At each end of a robot elbow's travel, a steel pin in a 26 mm rubber sleeve runs sideways into a stop on the elbow, and this piece is what it hits. It stands on a flat 23.6 mm aluminium boss with a central M10 thread, 19 mm deep. Measured up from the boss's face, the sleeve covers 5 to 22 mm, and the passing arm's wall is at 26 mm. In a crash the pin bends at a side force of about 14 kN, acting some 10 mm up. Each robot has two, so 800 a year are needed, for a dusty welding shop.

A blow of 14 kN would bruise aluminium or bend a bare screw, so a steel collar takes it and spreads it over the boss. It is turned from C45 bar and painted.

The outside is 25 mm, so it covers the whole boss. At 14 mm high it overlaps the sleeve by 9 mm and stays 12 mm clear of the arm's wall.

An M10 cap screw holds it, with its head sunk in a 17 mm counterbore over a 4 mm floor, so the head ends level with the rim and is never struck first.

Tipping is no danger: 14 kN × 10 mm is 140 N m, while even a 25 kN preload at the boss's 11.8 mm radius resists 295. Friction alone would let it slide, so the hole is only 10.5 mm and the screw bears after 0.25 mm.

The model, in CadQuery:

```python
"""Stop collar. It takes the third axis's stop pin, and spreads the blow over its boss."""

import cadquery as cq

LEAD_IN = 0.5
HEAD = {3: 5.5, 4: 7, 5: 8.5, 6: 10, 8: 13, 10: 16, 14: 21}

STOP_COLLAR_FLOOR = 4
STOP_COLLAR_L = 14

result = (
    cq.Workplane("XY")
    .circle(25 / 2)
    .extrude(STOP_COLLAR_L)
    .faces(">Z")
    .workplane()
    .cboreHole(10.5, HEAD[10] + 1, STOP_COLLAR_L - STOP_COLLAR_FLOOR)
    .faces("<Z or >Z")
    .edges()
    .chamfer(LEAD_IN)
    .faces("|Z")
    .faces(">Z[-2]")
    .edges(cq.selectors.RadiusNthSelector(0))
    .chamfer(LEAD_IN)
)
```
